A lathe-loading robot carries two air grippers, each with three jaws at 120°. Each jaw needs a finger that holds the workpiece.

- Work: round steel parts of 18 to 25 mm diameter, up to 0.5 kg, held from outside over at least 12 mm of length. They must not slip out endways.
- Jaw, measured from the gripper's axis at mid-stroke: a flat top 10 mm wide, from 14 to 31 mm out, with M3 threads at 18.5 and 26.5 mm.
- Each jaw moves 3 mm either way from there.
- Force: 130 N a jaw, pressing the finger outward.
- Coolant and chips all day; the gripping face must not wear smooth.
- 1,800 a year.

The gripping face stands 11 mm from the axis at mid-stroke, so three fingers close to 16 mm and open to 28. That leaves travel on both sides of the 18 to 25 mm range.

I mill the finger from C45 and harden it for wear. It is 20 mm long, 12 wide and 26 high. Eight V-grooves, 0.9 mm deep at 2 mm pitch, run across the gripping face, so their edges resist the part's endways pull. The two inner corners are rounded by 3 mm.

The M3 heads sit in deep counterbores on a 6 mm foot, out of the work's way. With 130 N at the very top, the tilting moment is 130 × 26 = 3.4 N m. About the outer edge the inner screw takes 3,380 × 12.5 ÷ (12.5² + 4.5²) = 240 N, which is little for an M3.

CAD program (CadQuery, mm):

```python
"""Finger."""

import cadquery as cq

CLEARANCE = {3: 3.4, 4: 4.5, 5: 5.5, 6: 6.6, 8: 9, 10: 11}  # ISO 273, medium
COUNTERBORE = {3: 6.5, 4: 8, 5: 10, 6: 11, 8: 15, 10: 18}

JAW_SCREWS = [(18.5, 0), (26.5, 0)]
FINGER_FROM, FINGER_TO, FINGER_WIDTH, FINGER_FOOT, FINGER_HEIGHT, FINGER_ROUND = 11, 31, 12, 6, 26, 3
SERRATION_PITCH, SERRATION_DEPTH, SERRATIONS = 2, 0.9, 8  # across the gripping face, so that the work cannot slide out
SERRATION_HEIGHTS = [FINGER_HEIGHT - SERRATION_PITCH * (k + 1) for k in range(SERRATIONS)]


def make_finger():
    serrations = (
        cq.Workplane("XZ")
        .pushPoints([(FINGER_FROM, z) for z in SERRATION_HEIGHTS])
        .polygon(4, 2 * SERRATION_DEPTH)
        .extrude(FINGER_WIDTH, both=True)
    )
    return (
        cq.Workplane("XY", origin=(FINGER_FROM, 0, 0))
        .box(FINGER_TO - FINGER_FROM, FINGER_WIDTH, FINGER_HEIGHT, centered=(False, True, False))
        .edges("|Z and <X")
        .fillet(FINGER_ROUND)
        .cut(serrations)
        .faces(">Z")
        .workplane(origin=(0, 0, 0))
        .pushPoints(JAW_SCREWS)
        .cboreHole(CLEARANCE[3], COUNTERBORE[3], FINGER_HEIGHT - FINGER_FOOT)
    )


result = make_finger()
```
